Design the fork ends of a push rod that works a pallet truck's roller arm. The rod is a steel bar 24 mm wide and 30 high. Two cheeks, one on each side, reach past its end to a 16 mm pin. With the pin's axis as datum and x along the rod, the bar starts at x = 72 and its centreline lies 9 mm below the pin.

The pin drives a lever on a 36 mm hub that passes under both cheeks. The hub's centre moves from (-4, -35) with the forks down to (25, -25) with them up. Forks down, the fork's top surface is 15 mm above the pin, and beyond x = 72 there is a plate 10 mm above it.

The rod pushes with 18 kN, half through each cheek. The same piece serves both ends of two rods, so 800 a year.

The hub sits where a straight cheek would run, so this one is cranked over it. An eye of 14 mm radius surrounds the pin, 3 mm clear of the hub throughout. From there the cheek lies between 3 mm below the axis and 14 above, just under 4 mm clear of the hub when the forks are up and 1 mm below the fork's top surface when they are down. Past the hub it drops to the bar's own height and overlaps it by 58 mm for welding.

The neck is the weak place: 17 mm high and 12 thick, its middle 5.5 mm above the line of thrust. The 9 kN gives 44 MPa direct and 9,000 x 5.5 / 578 = 86 MPa in bending, 130 in all, which S355 takes easily.

At 800 a year a flat laser-cut profile is cheap, and it fits either side and either end. The 16 mm bore is reamed with its partner's after welding, because weld shrinkage would otherwise pinch the pin.

The part in CadQuery (millimetres):

```python
"""Rod cheek."""

import cadquery as cq

LEAD = 0.5
LUG_T = 12
SMALL_PIN = 16
ROD_H, ROD_DROP, ROD_START = 30, 9, 72


def outline(points):
    """A closed outline through (u, v), or (u, v, corner radius)."""
    shape = (
        cq.Workplane("XZ")
        .polyline([p[:2] for p in points])
        .close()
        .extrude(LUG_T / 2, both=True)
    )
    for p in points:
        if len(p) > 2:
            corner = cq.selectors.NearestToPointSelector((p[0], 0, p[1]))
            shape = shape.edges("|Y").edges(corner).fillet(p[2])
    return shape


top, low = ROD_H / 2 - ROD_DROP, -ROD_H / 2 - ROD_DROP
part = (
    cq.Workplane("XZ")
    .circle(14)
    .extrude(LUG_T / 2, both=True)
    .union(outline([(0, 14), (48, 14, 30), (ROD_START - 4, top), (130, top), (130, low), (57, low, 6), (36, -3, 10), (0, -3)]))
    .cut(cq.Workplane("XZ").circle(SMALL_PIN / 2).extrude(LUG_T, both=True))
)

result = part.edges("%CIRCLE").filter(lambda e: e.IsClosed()).chamfer(LEAD)
```
